The ballast bar spans the bow of an underwater drone and carries lead and an echo sounder, low and far forward. From the centreline, mid-length and the bar's underside: its ends meet brackets at ±146.8, each with two M5 at 170 and 192 ahead, 6.35 up. Four weights of 190 g hang below on 4.2 mm tapping screws at (±54, 234.5), (92, 190) and (122, 181), given as mm to the right, as seen by someone who faces the bow from ahead, and mm ahead. The sounder, 52 mm across and 135 g, hangs by four M3 on a 24 mm square about (47.5, 191). A cylindrical housing of 114.3 mm crosses ahead, its axis 287 forward and 55 up. The pilot's camera sits on the centreline, 162 ahead and 163 up, and the middle of its picture must stay clear when it looks 80 degrees down. Twenty a year are needed, for seawater.

The weights fix most of the plan, and the camera decides where there may be no material. Looking 80 degrees down, its line of sight passes the bar about 190 mm ahead, so a straight beam there would fill the picture.

I therefore bow the bar forward. On the centreline it is only a strip from 230 to 245 ahead, open behind, and its front edge still clears the housing by about 3 mm. To the right, again as seen from ahead, it widens to carry the sounder and two weights.

It is routed from 12.7 mm HDPE, which needs no float of its own. All the load, about 9 N, taken at mid-span gives 9 x 294 / 4 = 660 N mm, or under 2 MPa in the 15 mm strip.

Each end has two square M5 nuts pressed into pockets, so the joint does not rely on threads in plastic. The weights' screws cut their own thread in 3.3 mm holes.

The model, in CadQuery:

```python
"""Ballast bar.

x runs to the right as seen from ahead (the drone's own left), y astern, and z up from mid-thickness, 6.35 above the underside.
"""

import math
import cadquery as cq

M3_CLEAR, M5_CLEAR = 3.4, 5.5
PILOT = {2.2: 1.7, 2.5: 1.9, 2.9: 2.3, 4.2: 3.3}  # holes for tapping screws
NUT_W, NUT_T, NUT_IN = 10, 4, 7  # square slot nut M5, and its middle from the panel's edge
NUT_GRIP, NUT_RELIEF = 0.1, 3  # it is pressed down to the floor of its pocket, whose round ends lie beyond its seat
NUT_POCKET = (NUT_T - NUT_GRIP, NUT_W + NUT_RELIEF)
EDGE_HOLE_DEPTH = 16
SIDE_T, PANEL_T, EDGE_R = 9.5, 12.7, 2
FRAME_W = 338
INNER = FRAME_W / 2 - SIDE_T  # inner face of a side panel
BAR_NUTS = (-192, -170)
BAR_END = INNER - PANEL_T
BAR_FRONT = [(BAR_END, -160, 3), (BAR_END, -204, 3), (125, -204, 12), (75, -245, 20)]  # the right half of its front edge
BAR_BACK = [(-122, -160, 8), (-112, -180, 20), (-62, -222, 30), (-30, -230, 60), (27, -230, 10), (27, -168, 10), (100, -160, 60)]  # open under the pilot camera
SONAR_AT = (47.5, -191)
SONAR_HOLES = 24
BAR_WEIGHTS = [(-54, -234.5), (54, -234.5)]
TRIM_WEIGHTS = [(92, -190), (122, -181)]  # under the bar, against the bow's lift and the list to the left


def bend(before, corner, after, radius):
    """Start, middle and end of the arc that rounds a corner."""
    a, b = (before - corner).normalized(), (after - corner).normalized()
    half = a.getAngle(b) / 2
    reach = radius / math.tan(half)
    return corner + a * reach, corner + (a + b).normalized() * (radius / math.sin(half) - radius), corner + b * reach


def outline(corners):
    """The closed wire through corners (x, y, radius)."""
    points = [cq.Vector(x, y) for x, y, _ in corners]
    arcs = [bend(points[k - 1], p, points[(k + 1) % len(points)], corners[k][2]) for k, p in enumerate(points)]
    wire = cq.Workplane("XY").moveTo(arcs[-1][2].x, arcs[-1][2].y)
    for start, middle, end in arcs:
        wire = wire.lineTo(start.x, start.y).threePointArc(middle, end)
    return wire.close()


def both_sides(half):
    """Corners of a half outline, closed by their mirror image."""
    return half + [(-x, *rest) for x, *rest in reversed(half) if x]


bar = (
    outline(both_sides(BAR_FRONT) + BAR_BACK)
    .extrude(PANEL_T / 2, both=True)
    .edges("<Z or >Z")
    .fillet(EDGE_R)
)

# screw holes for the weights and the sonar
weight_holes = cq.Workplane("XY").pushPoints(BAR_WEIGHTS + TRIM_WEIGHTS).circle(PILOT[4.2] / 2).extrude(PANEL_T, both=True)
sonar_holes = (
    cq.Workplane("XY", origin=(*SONAR_AT, 0))
    .rarray(SONAR_HOLES, SONAR_HOLES, 2, 2)
    .circle(M3_CLEAR / 2)
    .extrude(PANEL_T, both=True)
)
bar = bar.cut(weight_holes).cut(sonar_holes)

# slot nuts, from above
nuts = [(s * (BAR_END - NUT_IN), y) for s in (-1, 1) for y in BAR_NUTS]
drains = cq.Workplane("XY").pushPoints(nuts).circle(NUT_RELIEF / 2).extrude(PANEL_T, both=True)  # it drains a nut's pocket, and a pin pushes the nut out
pockets = (
    cq.Workplane("XY", origin=(0, 0, -NUT_W / 2))
    .pushPoints(nuts)
    .rect(*NUT_POCKET)
    .extrude(PANEL_T)
    .edges("|Z")
    .fillet(NUT_RELIEF / 2)
)
bar = bar.cut(drains).cut(pockets)

# screw holes in the ends, through the nuts
for s in (-1, 1):
    end_holes = (
        cq.Workplane("YZ", origin=(s * BAR_END, 0, 0))
        .pushPoints([(y, 0) for y in BAR_NUTS])
        .circle(M5_CLEAR / 2)
        .extrude(-s * EDGE_HOLE_DEPTH)
    )
    bar = bar.cut(end_holes)

result = bar
```
